- Left side member of a spraying drone's centre frame. It joins two cross frames; cables run inside it.
- Datum: u forward along its axis, w upward and square to it. It slopes 12° nose-down.
- Cross frames: vertical walls cross the axis at u = -15.3 and 451.9. Cheeks 24.5 mm apart reach 37 mm (rear) and 45 mm (front) from them. Fitted 10 mm pins cross at (u, w) = (6.1, 14.7), (12.3, -14.7), (416.0, 14.7) and (422.3, -14.7). Cables leave through the walls at w = 0.
- Divider: M5 screws cross at u = 110, w = ±17.
- Battery guide, inner face: M4 at (29.3, -2) and (48.4, 2).
- Load cell, on top: M4 at u = 344 and 386; its 8.6 mm lead bush enters at 374.
- Tie mount, underneath: M4 at u = 66.
- Worst bending at an end: 143 N m.
- Outdoors, in chemical spray.
- 20,000 a year.

The beam must carry bending and also serve as a cable duct, so it is a closed box: a 6063-T6 extrusion of 25 x 50 mm with 4 mm walls. The walls are thick enough to tap M4 directly.

An extruded width is too loose for cheeks 24.5 mm apart. Both ends are therefore milled to 24.4 mm, a little further than the cheeks reach. The pin holes are reamed.

The pins stand 30 mm apart in height, so 143 N m puts 4.8 kN on each. Two milled walls of 3.7 mm carry that at 4,800 / (10 x 7.4) = 65 MPa. Bending at the pin holes, where the section modulus is about 4.6 cm³, gives 31 MPa.

The ends are cut 12° off square, parallel to the frames' walls, and stop 10 mm short of them so that cables can pass into the wall holes.

CAD program (CadQuery, mm):

```python
"""Left beam."""

from math import cos, radians, sin, tan
import cadquery as cq

FRONT, REAR = 1, -1
BOTH = (1, -1)
ARM_Z = {FRONT: 311, REAR: 405}
SLOPE = 12
BEAM_X = -165
BEAM_W = 25
BEAM_H = 50
BEAM_WALL, BEAM_GAP = 4, 10
FRAME_IN = {FRONT: 277, REAR: -180}
CHEEK_LENGTH = {FRONT: 45, REAR: 37}
CHEEK_CUTTER = 16
TENON_W = 24.4  # the beams' ends are milled to this width
BEAM_BOLT_X, BEAM_BOLT_Z = {FRONT: 32, REAR: 24}, 15
FITTED_D = 10
DIVIDER_U = 110
DIVIDER_SCREW = 17
CELL_U = 365
CELL_SCREW = 21
TIE_U = 66
BATTERY_X = -127
GUIDE_SCREW = 9.8
BEAM = cq.Plane(
    origin=(BEAM_X, 0, ARM_Z[REAR]),
    xDir=(cos(radians(SLOPE)), 0, -sin(radians(SLOPE))),
    normal=(sin(radians(SLOPE)), 0, cos(radians(SLOPE))),
)


def beam_z(x):
    return ARM_Z[REAR] - (x - BEAM_X) * tan(radians(SLOPE))


def beam_bolts(end):
    x = FRAME_IN[end] - end * BEAM_BOLT_X[end]
    return [(x, beam_z(x) + z * BEAM_BOLT_Z) for z in BOTH]


def on_beam(x, z):
    p = BEAM.toLocalCoords(cq.Vector(x, 0, z))
    return p.x, p.z


BEAM_ENDS = [(FRAME_IN[end] - end * BEAM_GAP - BEAM_X) / cos(radians(SLOPE)) for end in (REAR, FRONT)]


def tenon_start(end):
    """Where the cutter's centre leaves the beam's side."""
    return BEAM_ENDS[end == FRONT] - end * (CHEEK_LENGTH[end] - BEAM_GAP + 7)


# Tube with sloping ends
rear, front = BEAM_ENDS
top = BEAM_H / 2
lean = top * tan(radians(SLOPE))
cavity = (
    cq.Workplane("XY")
    .box(front - rear + 20, BEAM_W - 2 * BEAM_WALL, BEAM_H - 2 * BEAM_WALL)
    .edges("|X")
    .fillet(1)
    .translate(((rear + front) / 2, 0, 0))
)
beam = (
    cq.Workplane("XZ")
    .polyline([(rear + lean, -top), (front + lean, -top), (front - lean, top), (rear - lean, top)])
    .close()
    .extrude(BEAM_W / 2, both=True)
    .edges("|X")
    .fillet(2)
    .cut(cavity)
)

# Milled cheeks of the tenons
cheek = cq.Sketch().rect(80, CHEEK_CUTTER).vertices().fillet(CHEEK_CUTTER / 2 - 0.01)
for end in BOTH:
    for y in BOTH:
        center = (tenon_start(end) + end * (40 - CHEEK_CUTTER / 2), y * (TENON_W + CHEEK_CUTTER) / 2, 0)
        beam = beam.cut(cq.Workplane("XY", origin=center).placeSketch(cheek).extrude(BEAM_H, both=True))

# Holes in the sides
inner_side = cq.Workplane("XZ", origin=(0, -BEAM_W / 2, 0))
beam = (
    beam.copyWorkplane(inner_side)
    .pushPoints([on_beam(*p) for end in BOTH for p in beam_bolts(end)])
    .hole(FITTED_D, BEAM_W + 1)
    .copyWorkplane(inner_side)
    .pushPoints([(DIVIDER_U, w * DIVIDER_SCREW) for w in BOTH])
    .hole(5.3, BEAM_W + 1)
    .copyWorkplane(inner_side)
    .pushPoints([on_beam(BATTERY_X + x * GUIDE_SCREW, beam_z(BATTERY_X)) for x in BOTH])
    .hole(4, 6)
)

# Holes in the top and the bottom
top_side = cq.Workplane("XY", origin=(0, 0, top))
bottom_side = cq.Workplane(cq.Plane(origin=(0, 0, -top), xDir=(1, 0, 0), normal=(0, 0, -1)))
beam = (
    beam.copyWorkplane(top_side)
    .pushPoints([(CELL_U + u * CELL_SCREW, 0) for u in BOTH])
    .hole(4, 6)
    .copyWorkplane(top_side)
    .pushPoints([(CELL_U + 9, 0)])
    .hole(9, 6)
    .copyWorkplane(bottom_side)
    .pushPoints([(TIE_U, 0)])
    .hole(4, 6)
)

result = beam
```
